The motor that turns our robot about its vertical axis needs a pinion. All distances run from the motor's mounting flange along its shaft.

The shaft is 42 in diameter and ends at 113. Its 12 x 8 key lies from 50 to 110 and stands 24 above the shaft's centre. The mating wheel has 81 teeth of module 3, 20° straight spur, on a centre distance of 162; its face lies between 94 and 124. The pinion works in a round well, 100 across, with its floor at 138, open to the wheel on one side.

The drive limits the torque to 53 N m at peak, in both directions, at up to 2,925 rpm. The mesh runs in grease. Play matters, because it shows at the arm's tip. The pinion must not creep along the shaft. 100 a year.

The centre distance fixes the tooth count: 2 x 162 / 3 - 81 = 27. The peak puts 53 / 0.0405 = 1.3 kN on the teeth.

I use 42CrMo4, hardened and tempered before cutting. The blank is turned and broached, its bore is ground to 42.02, and the teeth are hobbed last from that bore. No quench follows that could distort them. Each tooth is thinned by 0.06 for running play.

The teeth run from 90 to 126, so they overlap the wheel's face by 4 and 2 mm and forgive small errors in height. They reach past the end of the shaft, while a hub from 46 to 90 gives length on it. The hub is 68 across, below the 73.5 root circle, so the hob runs out over it freely.

An M8 set screw in the hub, at 66, presses on the key and stops creep. The hub leaves about 10 mm for its thread.

The part in CadQuery (millimetres):

```python
"""Pinion 1."""

import math
import cadquery as cq

BACKLASH = 0.06              # off the thickness of each tooth
SIDES = (-1, 1)              # left, right


def polar(r, angle):
    return r * math.cos(math.radians(angle)), r * math.sin(math.radians(angle))


class Gear:
    """Spur teeth of 20 degrees, from z = low to high, with a tooth on +x."""
    # The steel is hardened and tempered to 330 HB before it is cut, and the teeth are finish-hobbed last, to grade 6 of ISO 1328: no quench distorts them.
    # The flanks of the robot's hardest-loaded gear see 750 MPa at its drive's peak, and this pinion's see less; they bear 790 for good. They are not carburised and ground

    def __init__(self, module, teeth, low, high):
        self.module = module
        self.teeth = teeth
        self.low = low
        self.high = high

    @property
    def pitch(self):
        return self.module * self.teeth / 2

    @property
    def tip(self):
        return self.pitch + self.module

    def rim(self, inner):
        """The toothed ring around a hub of radius inner."""
        slope = math.radians(20)
        base, root = self.pitch * math.cos(slope), self.pitch - 1.25 * self.module

        def half_tooth(r):
            roll = math.acos(min(base / r, 1))
            return 90 / self.teeth - math.degrees(BACKLASH / 2 / self.pitch + math.tan(roll) - roll - math.tan(slope) + slope)

        outline = cq.Workplane("XY", origin=(0, 0, self.low)).circle(inner)
        for k in range(self.teeth):
            middle = 360 * k / self.teeth
            right, left = [[polar(r, middle + side * half_tooth(r)) for r in (base, 0.6 * base + 0.4 * self.tip, self.tip)] for side in SIDES]
            feet = [polar(root, middle + side * half_tooth(base)) for side in SIDES]
            outline = outline.lineTo(*feet[0]) if k else outline.moveTo(*feet[0])
            outline = (
                outline.lineTo(*right[0])
                .threePointArc(right[1], right[2])
                .lineTo(*left[2])
                .threePointArc(left[1], left[0])
                .lineTo(*feet[1])
            )
        return outline.close().extrude(self.high - self.low)


class Motor:
    """An AC servo. Its flange is at z = 0, the shaft points to +z, and the plug and key lie on +x."""

    def __init__(self, shaft, key):
        self.shaft = shaft
        self.key = key       # width, height, length, depth in the shaft

    @property
    def key_top(self):
        return self.shaft / 2 - self.key[3] + self.key[1]

    def keyway(self, low, high):
        """DIN 6885 keyway in a hub."""
        return cq.Workplane("XY", origin=(0, 0, low)).box(self.key_top + 0.3, self.key[0], high - low, centered=(False, True, False))


MAIN = Motor(42, (12, 8, 60, 5))
SET_SCREW = (8, 10)          # ISO 4026
PINION_1 = Gear(3, 27, 90, 126)
PINION_1_START = 46
PINION_1_HUB, PINION_1_SCREW_Z = 34, 66
CHAMFER = 0.5

bore = MAIN.shaft / 2 + 0.01
hub = (
    cq.Workplane("XY", origin=(0, 0, PINION_1_START))
    .circle(PINION_1_HUB)
    .circle(bore)
    .extrude(PINION_1.high - PINION_1_START)
    .faces("<Z").edges().chamfer(CHAMFER)
    .faces(">Z").edges(cq.selectors.RadiusNthSelector(0)).chamfer(CHAMFER)
)
set_screw_hole = (
    cq.Workplane("YZ", origin=(0, 0, PINION_1_SCREW_Z))
    .circle(SET_SCREW[0] / 2)
    .extrude(PINION_1_HUB + 1)
)

result = (
    hub.union(PINION_1.rim(PINION_1_HUB))
    .cut(MAIN.keyway(0, PINION_1.high))
    .cut(set_screw_hole)
)
```
